- Lower front edge of a 10.5 kg robotic mower. It meets kerbs and other low obstacles first, at up to 0.38 m/s.
- Datum: ground under the rear axle; x rearward, y sideways, z up, in mm.
- It continues the skirt downward. The skirt's lower edge lies at z 110 ahead of x -228, then drops through x -186, z 86 to x -181, z 61.
- The skirt's outer face at z 110 is 184 from the centre line at x -190, 194 at x -295, 183 at x -353 and 111 at x -434. In front, out to y ±66, it is flat at x -457. The skirt is 2.8 thick.
- Fixing points: undersides of four ears at z 122, at x -270, y ±177 and x -396, y ±128. Screws of 4 mm pass upward there.
- Sensors in the nose need the space above z 113, out to y ±66.
- Sun, rain, cold mornings; 20,000 a year.

A head-on knock brings ½ × 10.5 × 0.38² = 0.76 J. PP bends and recovers from that, so I mould the bumper in PP with a 2.6 mm wall. It has to be an impact copolymer with carbon black and a UV stabiliser: plain PP turns brittle near 0 °C and cracks in the sun.

The skin runs up from z 61. Below the skirt's edge it slopes inward, and from there it goes on as a lip, 4.5 mm inside the skirt's outer face, up to z 122. The lip hides the joint and leaves about 1.7 mm to the skirt's inner face. Across the nose it is cut away for the sensors.

Four tabs, 3 mm thick, reach from the lip to the ears, so screws that already hold the skirt can hold the bumper too. The rear ends stay 0.4 mm clear of the skirt and lean 3.5 degrees where the mould halves shut on each other. A groove runs round the front under the joint, with small ribs at 5 to 6.5 mm pitch on the corners.

The model, in build123d:

```python
"""Bumper."""

import math
from build123d import *

WALL = 3.0  # tabs
DRAFT = 1.0
SHUT_DRAFT = 3.5  # edges along which the mould's halves shut on each other
CLEAR = 4.5
SKIRT_BOSSES = [(-138, 178), (-270, 177), (-396, 128)]
EAR_Z = 122
SKIRT = [
    (-95, 80, 90, 228, 55, 186, 79, 153, 97, 139, 101),
    (-190, 80, 90, 228, 55, 186, 87, 152, 102, 138, 107),
    (-245, 80, 90, 222, 58, 186, 92, 151, 107, 136, 113),
    (-295, 80, 90, 215, 55, 186, 92, 150, 112, 134, 118),
    (-325, 79, 105, 209, 48, 184, 84, 151, 106, 135, 111),
    (-345, 72, 125, 203, 42, 174, 72, 159, 97, 141, 101),
    (-358, 58, 145, 196, 35, 177, 68, 162, 92, 143, 95),
    (-365, 32, 167, 188, 30, 176, 60, 162, 84, 144, 88),
    (-367, 0, 180, 188, 30, 176, 60, 162, 84, 144, 88),
]
HEM_Z, SEAM_Z, BUMPER_KNEE = 61, 110, 94
BUMPER_WALL, BUMPER_RIB_PITCH = 2.6, 5
SKIRT_HEM = [(-500, SEAM_Z), (-228, SEAM_Z), (-186, 86), (-181, HEM_Z), (-80, HEM_Z)]


def oblong(x0, x1, y0, y1, r=0):
    return [(x0, y0, r), (x1, y0, r), (x1, y1, r), (x0, y1, r)]


def polar(r, angle, x=0, y=0):
    return x + r * math.cos(math.radians(angle)), y + r * math.sin(math.radians(angle))


def lean(height, draft=DRAFT):
    return abs(height) * math.tan(math.radians(draft))


def shifted(corners, inset):
    """An outline of corners (x, y, radius) moved inward."""
    points = [Vector(c[0], c[1]) for c in corners]
    turn = math.copysign(1, sum(a.cross(b).Z for a, b in zip(points, points[1:] + points[:1])))
    out = []
    for before, here, after, corner in zip(points[-1:] + points[:-1], points, points[1:] + points[:1], corners):
        a, b = (here - before).normalized(), (after - here).normalized()
        spot = here + Vector(0, 0, turn).cross(a + b) * (inset / (1 + a.dot(b)))
        r = corner[2] if len(corner) > 2 else 0
        out.append((spot.X, spot.Y, r and max(r - inset * turn * math.copysign(1, a.cross(b).Z), 0.4)))
    return out


def closed(bends):
    """A wire through corners, each (start, curve, end), with 0 for the curve of a sharp one."""
    edges = []
    for (_, curve, end), (start, _, _) in zip(bends, bends[1:] + bends[:1]):
        edges += [curve] * bool(curve) + [Edge.make_line(end, start)]
    return Wire(edges)


def ring(corners, z=0, inset=0):
    """The outline as a wire with round corners, at one height or with a height for each corner."""
    corners = shifted(corners, inset)
    heights = z if isinstance(z, list) else [z] * len(corners)
    points, bends = [Vector(x, y, h) for (x, y, _), h in zip(corners, heights)], []
    for before, here, after, (_, _, r) in zip(points[-1:] + points[:-1], points, points[1:] + points[:1], corners):
        a, b = (before - here).normalized(), (after - here).normalized()
        half = math.acos(a.dot(b)) / 2
        start, end = here + a * (r / math.tan(half)), here + b * (r / math.tan(half))
        bends.append((start, r and Edge.make_three_point_arc(start, here + (a + b).normalized() * (r / math.sin(half) - r), end), end))
    return closed(bends)


def eased(points, eases):
    """A polygon whose corners are blended over the given lengths."""
    bends = []
    for before, here, after, ease in zip(points[-1:] + points[:-1], points, points[1:] + points[:1], eases):
        start, end = (here + (p - here) * (1 / (1 / 0.46 + (p - here).length / ease) if ease else 0) for p in (before, after))
        bends.append((start, ease and Edge.make_bezier(start, here, end), end))
    return closed(bends)


def stack(*rings, on=Plane.XY):
    """A solid with straight flanks from ring to ring."""
    return Solid.make_loft([on * r for r in rings], ruled=True)


def tapered(corners, z0, z1, inset=0, draft=DRAFT, on=Plane.XY):
    """A prism that has the outline at z0 and narrows toward z1; a negative draft widens it."""
    return stack(ring(corners, z0, inset), ring(corners, z1, inset + lean(z1 - z0, draft)), on=on)


def peg(x, y, z0, z1, d, draft=0, on=Plane.XY):
    """A round post of diameter d at z0 that narrows toward z1; a negative draft widens it."""
    base = Plane(on.from_local_coords((x, y, z0)), x_dir=on.x_dir, z_dir=on.z_dir * math.copysign(1, z1 - z0))
    if not draft:
        return Solid.make_cylinder(d / 2, abs(z1 - z0), base)
    return Solid.make_cone(d / 2, d / 2 - lean(z1 - z0, draft), abs(z1 - z0), base)


def across(profile, half=260):
    """A side view (x, z) drawn through the whole width."""
    return Solid.extrude(Face(Wire.make_polygon([(x, -half, z) for x, z in profile])), (0, 2 * half, 0))


def mirrored(shapes):
    """Each shape and its mirror image on the other side."""
    return [s for shape in shapes for s in (shape, shape.mirror(Plane.XZ))]


def faired(rows, steps):
    """More rows between the given ones, on smooth curves that never overshoot them."""
    spans = [math.dist(a[:2], b[:2]) + abs(a[2] - b[2]) * 0.8 for a, b in zip(rows, rows[1:])]
    rates = [[(v - u) / h for u, v in zip(a, b)] for a, b, h in zip(rows, rows[1:], spans)]
    slopes = [rates[0], *([2 * p * q / (p + q) if p * q > 0 else 0 for p, q in zip(a, b)] for a, b in zip(rates, rates[1:])), rates[-1]]
    out = []
    for k, h in enumerate(spans):
        count = max(round(h / steps), 2)
        for t in (i / count for i in range(count)):
            out.append([(1 + 2 * t) * (1 - t) ** 2 * a + t * (1 - t) ** 2 * h * p + t * t * (3 - 2 * t) * b + t * t * (t - 1) * h * q
                        for a, b, p, q in zip(rows[k], rows[k + 1], slopes[k], slopes[k + 1])])
    return [*out, list(rows[-1])]


def horseshoe(half, steps, ahead):
    """Stations from the right end round to the left end; ahead is the heading on the centre line."""
    return faired([*half, *((x, -y, 2 * ahead - heading, *rest) for x, y, heading, *rest in half[-2::-1])], steps)


def swept(stations, profile, eases, ruled=False):
    """A smooth solid through the profile (reach, height) of each station."""
    return Solid.make_loft([eased([Vector(*polar(u, s[2], s[0], s[1]), z) for u, z in profile(s)], eases) for s in stations], ruled)


def walled(profile, inset):
    return [(u, z) for u, z, _ in shifted(profile, inset)]


def skirt_reach(station, z):
    """How far out the skirt's wall stands at height z."""
    *_, reach, height, hem = station
    return hem + (reach - hem) * (z - HEM_Z) / (height - HEM_Z)


def bumper_profile(s, inset=0):
    """From the hem up to the lip inside the skirt; the groove runs out along the flanks."""
    fade = min(max((s[0] + 278) / 30, 0), 1)
    knee = BUMPER_KNEE + (SEAM_Z - 3.5 - BUMPER_KNEE) * fade * fade * (3 - 2 * fade)
    line = [(skirt_reach(s, HEM_Z) + 0.5, HEM_Z), (skirt_reach(s, knee) + 0.5, knee), (skirt_reach(s, SEAM_Z) - 4.5, SEAM_Z - 0.6), (skirt_reach(s, EAR_Z) - 4.5, EAR_Z)]
    inner = walled([*line, (0, EAR_Z), (0, HEM_Z)], inset)
    return [(inner[0][0], HEM_Z), *inner[1:3], (inner[3][0], EAR_Z)]


BUMPER_STATIONS = [s for s in horseshoe(SKIRT, 18, 180) if s[0] < -165]


def bumper_ends(grow=0):
    """What the bumper gives up to the skirt's flanks."""
    line = [(x - 0.4 - grow, z - 0.4 - grow) for x, z in SKIRT_HEM[1:4]]
    return across([(line[0][0] - lean(130 - line[0][1], SHUT_DRAFT), 130), *line, (line[-1][0] + 3, 50), (-100, 50), (-100, 130)])


def bumper_notch(grow=0):
    """What the bumper gives up to the sensors in the nose."""
    return tapered(oblong(-470, -420, -66, 66), 113 - grow, 130, -grow, -20)


fine = [s for s in horseshoe(SKIRT, 1, 180) if s[1] >= 0]
spot = lambda s, k, out=0, up=0: Vector(*polar(bumper_profile(s)[k][0] + out, s[2], s[0], s[1]), bumper_profile(s)[k][1] + up)
ribs, last = [], Vector()
for s, after in zip(fine, fine[1:]):
    if s[0] < -280 and spot(s, 1).Y > 70 and (spot(s, 1) - last).length > BUMPER_RIB_PITCH:
        last, way = spot(s, 1), (spot(after, 1) - spot(s, 1)).normalized()
        ends = [[spot(s, k, out, up) + way * wide * f for out, f in ((-1, -1), (proud, -0.4), (proud, 0.4), (-1, 1))] for k, up, wide, proud in ((1, 0.6, 2, -0.35), (2, -0.8, 1.5, 2.6))]
        ribs.append(Solid.make_loft([Wire.make_polygon(end) for end in ends], ruled=True))
tabs, holes = [], []
for x, y in SKIRT_BOSSES[1:]:
    s = min(fine, key=lambda s: (spot(s, 3) - Vector(x, y, EAR_Z)).length)
    root, way = spot(s, 3, -1.2), Vector(*polar(1, s[2]))
    side = Vector(-way.Y, way.X)
    corners = [root + side * 9 - way * 0.4, root - side * 9 - way * 0.4, Vector(x, y) - way * 6 - side * 6, Vector(x, y) - way * 6 + side * 6]
    tabs.append(tapered([(c.X, c.Y, r) for c, r in zip(corners, (0, 0, 4, 4))], EAR_Z - WALL, EAR_Z))
    holes.append(peg(x, y, EAR_Z - 5, EAR_Z + 1, CLEAR))
with BuildPart() as bumper:
    add(swept(BUMPER_STATIONS, lambda s: bumper_profile(s) + bumper_profile(s, BUMPER_WALL)[::-1], [0, 2, 1, 0, 0, 1, 1, 0]))
    add([bumper_ends(), bumper_notch()], mode=Mode.SUBTRACT)
    add(mirrored(ribs + tabs))
    add(mirrored(holes), mode=Mode.SUBTRACT)

result = bumper.part
```
